- Carries a spray pump and a flow meter under a moulded plastic tank. 200 a year.
- Datum: the point of the tank's flat underside below the drone's centre, x to the right, y forward.
- Tank: M4 inserts at (±46, -98) and (±46, 24). As the moulding shrinks, each can stray up to 0.9 mm towards or away from the pattern's centre.
- Pump: 388 g, hung by four M3 screws at (±31, -83) and (±31, -49), through feet 4.5 mm thick.
- Flow meter: 35 g, hung by two M3 screws at (-92, 10) and (-92, -36), through ears 4.5 mm thick.
- Both are fitted from below, with no access above.
- Room: the underside is flat to x = ±105; a sump bulges down from y = 45 forward.
- Load: about 8 N in a landing at 2 g, and the pump's vibration.
- Drips of farm chemicals, rinsing water.

Six small screws need firm threads in fixed places, while the tank's four inserts wander. A flat metal plate between them settles both. It is laser-cut from 5052-H32, which stands wet service, and anodised.

The load is only 8 N, so the threads decide the thickness. Four millimetres have room for eight turns of M3, and the screws can be driven from below without nuts. Through the 4.5 mm feet and ears an M3 x 8 screw fills seven of these turns and ends 0.5 mm short of the tank; an M3 x 10 would press 1.5 mm into it.

The tank's screws pass through slots, 7 x 4.8 mm, that all point at the pattern's centre (0, -37). Each M4 screw can move 1.5 mm either way along its slot, more than the 0.9 mm of scatter, but only 0.4 mm across it. The plate therefore stays centred however far the tank has shrunk.

The outline keeps 9 mm from the outer hole centres to the edge, with a tab to the left for the flow meter. It ends at y = 33, 12 mm short of the sump. A window of 44 x 106 mm in the middle saves about 50 g and leaves 7.5 mm beside the pump's threads.

The part in FreeCAD (millimetres):

```python
"""Pump plate. x and y are the brief's; z = 0 is the plate's underside, 4 mm below the tank's."""

import math
import FreeCAD as App
import Part
from FreeCAD import Vector

SHRINK_SLOT = (7, 4.8)  # under each M4 head, as wide as ISO 273 coarse: it takes up the scatter of the tank's shrinkage
PUMP_PLATE_T, PUMP_PLATE_SCREWS = 4, ((46, -98), (-46, -98), (46, 24), (-46, 24))
PUMP_Y = -45
PUMP_PORT_Y = 32
PUMP_FEET = [(x, y) for x in (31, -31) for y in (-38, -4)]
METER_X = -92
METER_EARS = 23


def outline(points, radius):
    wire = Part.makePolygon([Vector(x, y, 0) for x, y in points + points[:1]])
    solid = Part.Face(wire).extrude(Vector(0, 0, PUMP_PLATE_T))
    corners = [e for e in solid.Edges if abs(e.CenterOfMass.z - PUMP_PLATE_T / 2) < 1e-6]
    return solid.makeFillet(radius, corners)


def circles(points, d):
    return [Part.makeCylinder(d / 2, PUMP_PLATE_T, Vector(x, y, 0)) for x, y in points]


def shrink_slots(points, centre=(0, 0)):
    """Slots for screws into the tank. All point at one centre, so the piece keeps its place however far the tank has shrunk."""
    length, width = SHRINK_SLOT
    r, h = width / 2, (length - width) / 2
    wire = Part.Wire([
        Part.LineSegment(Vector(-h, -r, 0), Vector(h, -r, 0)).toShape(),
        Part.Arc(Vector(h, -r, 0), Vector(h + r, 0, 0), Vector(h, r, 0)).toShape(),
        Part.LineSegment(Vector(h, r, 0), Vector(-h, r, 0)).toShape(),
        Part.Arc(Vector(-h, r, 0), Vector(-h - r, 0, 0), Vector(-h, -r, 0)).toShape(),
    ])
    slots = []
    for x, y in points:
        slot = Part.Face(wire).extrude(Vector(0, 0, PUMP_PLATE_T))
        angle = math.degrees(math.atan2(y - centre[1], x - centre[0]))
        slot.Placement = App.Placement(Vector(x, y, 0), App.Rotation(Vector(0, 0, 1), angle))
        slots.append(slot)
    return slots


def pump_screws():
    return [(x, PUMP_Y + y) for x, y in PUMP_FEET] + [(METER_X, PUMP_Y + PUMP_PORT_Y + s * METER_EARS) for s in (1, -1)]


(right, rear), (left, front) = PUMP_PLATE_SCREWS[0], PUMP_PLATE_SCREWS[3]
tab, edge, middle = PUMP_Y + PUMP_PORT_Y, 9, (0, (rear + front) / 2)
plate = outline([(right + edge, rear - edge), (right + edge, front + edge), (METER_X - edge, front + edge), (METER_X - edge, tab - METER_EARS - edge),
                 (left - edge, tab - METER_EARS - edge), (left - edge, rear - edge)], 6)
x, y = 44 / 2, (front - rear - 16) / 2
window = outline([(middle[0] + sx * x, middle[1] + sy * y) for sx, sy in ((-1, -1), (1, -1), (1, 1), (-1, 1))], 8)

result = plate.cut([window] + shrink_slots(PUMP_PLATE_SCREWS, middle) + circles(pump_screws(), 3))
Part.show(result)
```
